We need 800,000 of these a year, four to a disk tray. Each sits in a 7 mm hole in a 1.8 mm plastic wall and keeps a disk's vibration out of that wall.

Take the wall's mid-plane as datum. The disk's side lies 2.3 mm inward, and the back of a cover strip 2.4 mm outward; both should rest on this part. On the outer side it lies in a channel 10.5 mm high.

A pin on the strip passes through into the disk. Its shank is 3.2 mm across as far as 0.5 mm inward of the datum. It then swells to a 3.6 mm bead at 1.4 to 1.6 mm. The bead must click through by hand, hold the strip on, and pull out again.

Loads: 20 N from the pin as the disk plugs in, 4 N from the disk on the inner face. Up to 60 °C.

Vibration and a bead that must pass by hand both call for soft rubber. I choose EPDM of about Shore A 50, which stands 60 °C for years, pressed in a multi-cavity mould parted in the middle of the groove.

The neck is 7.2 mm, tight in the 7 mm hole. A 10 mm flange, 1.3 mm thick, holds on each side of the wall and strips out of the mould.

The bore is 3.1 mm, so it grips the 3.2 mm shank, but only over a 1.2 mm land. Beyond that it opens to 4.8 mm, which gives the bead room to sit behind the land.

A 20 N push squashes the land, but the wall still stops the pin.

Eight 0.3 mm ribs stand on each face. Over them the part is 5.0 mm long in a 4.7 mm space, so disk and strip touch rubber. Both faces are alike, so either may go in first.

CAD program (CadQuery, mm):

```python
"""Grommet."""

import cadquery as cq

WEB = 1.8
GROMMET_D, GROMMET_FLANGE, GROMMET_R = 10, 1.3, 0.8
GROMMET_NECK = 7.2
GROMMET_BORE = 3.1
GROMMET_LAND = 1.2
RECESS_D = 4.8
RIBS, RIB_L, RIB_W, RIB_H = 8, 1.7, 0.8, 0.3
GROMMET_HALF = WEB / 2 + GROMMET_FLANGE

cone = GROMMET_LAND / 2 + (RECESS_D - GROMMET_BORE) / 2
grommet = (
    cq.Workplane("XZ")
    .moveTo(GROMMET_BORE / 2, 0)
    .lineTo(GROMMET_NECK / 2, 0)
    .lineTo(GROMMET_NECK / 2, WEB / 2)
    .lineTo(GROMMET_D / 2, WEB / 2)
    .lineTo(GROMMET_D / 2, GROMMET_HALF - GROMMET_R)
    .tangentArcPoint((GROMMET_D / 2 - GROMMET_R, GROMMET_HALF), relative=False)
    .lineTo(RECESS_D / 2, GROMMET_HALF)
    .lineTo(RECESS_D / 2, cone)
    .lineTo(GROMMET_BORE / 2, GROMMET_LAND / 2)
    .close()
    .revolve(360, (0, 0, 0), (0, 1, 0))
)
ribs = (
    cq.Workplane("XY")
    .workplane(offset=GROMMET_HALF)
    .polarArray((GROMMET_D - 2 * GROMMET_R + RECESS_D) / 4, 0, 360, RIBS)
    .slot2D(RIB_L, RIB_W)
    .extrude(RIB_H, taper=30)
)
grommet = grommet.union(ribs).mirror("XY", union=True)

result = grommet
```
